Outer wall for the rear half of a warehouse robot that folds across its middle. Datum: floor under the robot's centre; x aft, right +y, z up; mm.

- Outline: sides y ±344, corners |x|+|y| = 717, tail R950 to x 491.
- Deck: underside z 154.5, level to x 360, then falling 3 degrees.
- Skirt inside: face 2.5 within the outline, top z 80; M4 screws at x 104 and 299, z 71, both sides, in rivet nuts whose 9 mm flanges stand 0.8 proud of the skirt.
- Corner panels: up to z 96, wings 25 along the side and 20 along the tail.
- Front half: its wall ends at x 0. Its wheel trim, radii 71 to 88 about x 0, z 72, lies outside this wall and must hide its edge. The fold is ±4 degrees about x 60, z 54.
- Charging block: 78 x 38 at the tail's middle, z 106.
- Breaker, reached by finger: y -70, z 124.
- 300 a year.

A long, low band with one large curve suits 1.5 mm DC01: laser-cut flat with all its openings, rolled to R950 at the tail and bent at the corners to an outside radius of 14. Thickness plus 1 mm of air fills the 2.5 mm to the skirt; at the screws the rivet nuts' flanges take up 0.8 of that air, so the wall is drawn in by 0.2 at most. The lower edge at z 62 laps the skirt by 18 mm, with the screws at mid-lap in 5.5 mm holes.

The wheel cut-out has a radius of 80, midway under the trim. Folding moves it by about 4.4 mm, so its edge stays hidden both ways. Above the wheel the wall starts at x 24; its top corner moves about 7.5 mm and keeps clear of the front half.

The upper edge follows the deck's fall behind x 360. The panels' cut-outs leave 1 mm at the wings and 0.5 on top. The charging window is 80 x 40, 1 mm round the block, and a 22 mm hole admits a finger to the breaker.

The part in FreeCAD (millimetres):

```python
"""Rear wall."""

from math import cos, radians, sin, sqrt, tan

import FreeCAD as App
import Part
from FreeCAD import Vector

LEFT, RIGHT, NOSE, TAIL = -1, 1, -1, 1
SIDES = (LEFT, RIGHT)


def polar(radius, angle):
    return radius * cos(radians(angle)), radius * sin(radians(angle))


HALF_WIDTH, SIDE_END, CORNER_CUT, CORNER_R = 344, 373, 81, 14
END_R, END_ANGLE = 950, 15
END_FLAT = (HALF_WIDTH - CORNER_CUT - END_R * sin(radians(END_ANGLE))) / cos(radians(END_ANGLE))
APEX = SIDE_END + CORNER_CUT + END_FLAT * sin(radians(END_ANGLE)) + END_R * (1 - cos(radians(END_ANGLE)))
CORNER_HALF = CORNER_CUT / sqrt(2)
SHELL_T, SHELL_LOW, DECK_TOP, SEAM = 1.5, 62, 156, 8
WALL_TOP = DECK_TOP - SHELL_T
TAIL_CREASE, TAIL_FALL = 360, 3  # behind the crease the rear deck falls away, and clears the load plate when the chassis folds
SHELL_SCREW_X, SHELL_SCREW_Z, SHELL_HOLE = (104, 299), 71, 5.5
CHARGE_W, CHARGE_H, CHARGE_Z = 80, 40, 106  # window in the tail
BREAKER_Y, BREAKER_Z, BREAKER_HOLE = -70, 124, 22  # a finger reaches the battery's breaker here
PANEL_TOP = 96
SIDE_WING = 25
END_WING = 20
AXLE_Z = 72
WHEEL_CUT = {NOSE: 73, TAIL: 80}


def fillet_polyline(points, radius):
    """The edges of an open polyline with its corners rounded."""
    edges, start = [], points[0]
    for before, corner, after in zip(points, points[1:], points[2:]):
        a = (before - corner).normalize()
        b = (after - corner).normalize()
        half = a.getAngle(b) / 2
        p = corner + a * (radius / tan(half))
        q = corner + b * (radius / tan(half))
        middle = corner + (a + b).normalize() * (radius / sin(half) - radius)
        edges += [Part.LineSegment(start, p).toShape(), Part.Arc(p, middle, q).toShape()]
        start = q
    edges.append(Part.LineSegment(start, points[-1]).toShape())
    return edges


def rim(inset, end, start):
    """The body's outline from x = start round the nose or tail, drawn in by inset."""
    half, r, centre = HALF_WIDTH - inset, END_R - inset, APEX - END_R
    diagonal = SIDE_END + HALF_WIDTH - inset * sqrt(2)
    tx, ty = centre + polar(r, END_ANGLE)[0], polar(r, END_ANGLE)[1]
    dx, dy = polar(1, 90 + END_ANGLE)
    run = (diagonal - tx - ty) / (dx + dy)
    points = [(end * start, half), (diagonal - half, half), (tx + run * dx, ty + run * dy), (tx, ty)]
    points = [(start, half)] + points[1:]
    left = [Vector(end * x, LEFT * y, 0) for x, y in points]
    right = [Vector(end * x, RIGHT * y, 0) for x, y in reversed(points)]
    arc = Part.Arc(left[-1], Vector(end * (centre + r), 0, 0), right[0]).toShape()
    closing = Part.LineSegment(right[-1], left[0]).toShape()
    radius = CORNER_R - inset
    return Part.Wire(fillet_polyline(left, radius) + [arc] + fillet_polyline(right, radius) + [closing])


def plan(inset, end, start):
    return Part.Face(rim(inset, end, start))


def corner_frame(end, side):
    """The middle of a corner's face at floor level: y is up and z points outward."""
    origin = Vector(end * (SIDE_END + CORNER_CUT / 2), side * (HALF_WIDTH - CORNER_CUT / 2), 0)
    turn = App.Rotation(Vector(-side, end, 0), Vector(0, 0, 1), Vector(end, side, 0), "ZXY")
    return App.Placement(origin, turn)


def corner_line(out, side_wing, end_wing, hand):
    """Four points (u, w) round a corner, out from the shell's face."""
    points = []
    for way, turn, wing in ((-1, 45 - END_ANGLE, end_wing), (1, 45, side_wing)):
        gain = out * tan(radians(turn / 2))
        du, dw = polar(wing + gain, -turn)
        points += [(hand * way * (CORNER_HALF + gain), out), (hand * way * (CORNER_HALF + gain + du), out + dw)][::way]
    return points


def corner_band(outer, inner, side_wing, end_wing, hand):
    """A band round a corner, between two distances out from the shell's face, lying in the xz plane."""
    points = corner_line(outer, side_wing, end_wing, hand) + corner_line(inner, side_wing, end_wing, hand)[::-1]
    corners = [Vector(u, 0, w) for u, w in points]
    return Part.Face(Part.makePolygon(corners + corners[:1]))


def corner_cuts(end, side_wing, end_wing, low, high):
    """What is cut from a wall at both corners of one end, between two heights."""
    cuts = []
    for side in SIDES:
        band = corner_band(2, -7, side_wing, end_wing, end * side)
        band = band.transformed(corner_frame(end, side).toMatrix()).translated(Vector(0, 0, low))
        cuts.append(band.extrude(Vector(0, 0, high - low)))
    return cuts


def cross_hole(x, z, radius):
    """A cylinder across the whole body."""
    return Part.makeCylinder(radius, 2 * (HALF_WIDTH + 1), Vector(x, HALF_WIDTH + 1, z), Vector(0, -1, 0))


wall = plan(0, TAIL, 3 * SEAM).translated(Vector(0, 0, SHELL_LOW)).extrude(Vector(0, 0, WALL_TOP - SHELL_LOW))
wall = wall.cut(plan(SHELL_T, TAIL, 0).extrude(Vector(0, 0, DECK_TOP)))
for cut in corner_cuts(TAIL, SIDE_WING + 1, END_WING + 1, 0, PANEL_TOP + 0.5):
    wall = wall.cut(cut)

# all above the falling rear deck
reach = 200
fall = reach * tan(radians(TAIL_FALL))
wedge = [
    Vector(TAIL_CREASE - reach, -HALF_WIDTH - 1, WALL_TOP + fall),
    Vector(TAIL_CREASE + reach, -HALF_WIDTH - 1, WALL_TOP - fall),
    Vector(TAIL_CREASE + reach, -HALF_WIDTH - 1, WALL_TOP + fall),
]
wall = wall.cut(Part.Face(Part.makePolygon(wedge + wedge[:1])).extrude(Vector(0, 2 * (HALF_WIDTH + 1), 0)))

wall = wall.cut(Part.makeBox(20, CHARGE_W, CHARGE_H, Vector(APEX - 10, -CHARGE_W / 2, CHARGE_Z - CHARGE_H / 2)))
wall = wall.cut(Part.makeCylinder(BREAKER_HOLE / 2, 10, Vector(APEX - 10, BREAKER_Y, BREAKER_Z), Vector(1, 0, 0)))
wall = wall.cut(cross_hole(0, AXLE_Z, WHEEL_CUT[TAIL]))
for x in SHELL_SCREW_X:
    wall = wall.cut(cross_hole(x, SHELL_SCREW_Z, SHELL_HOLE / 2))

result = wall
Part.show(result)
```
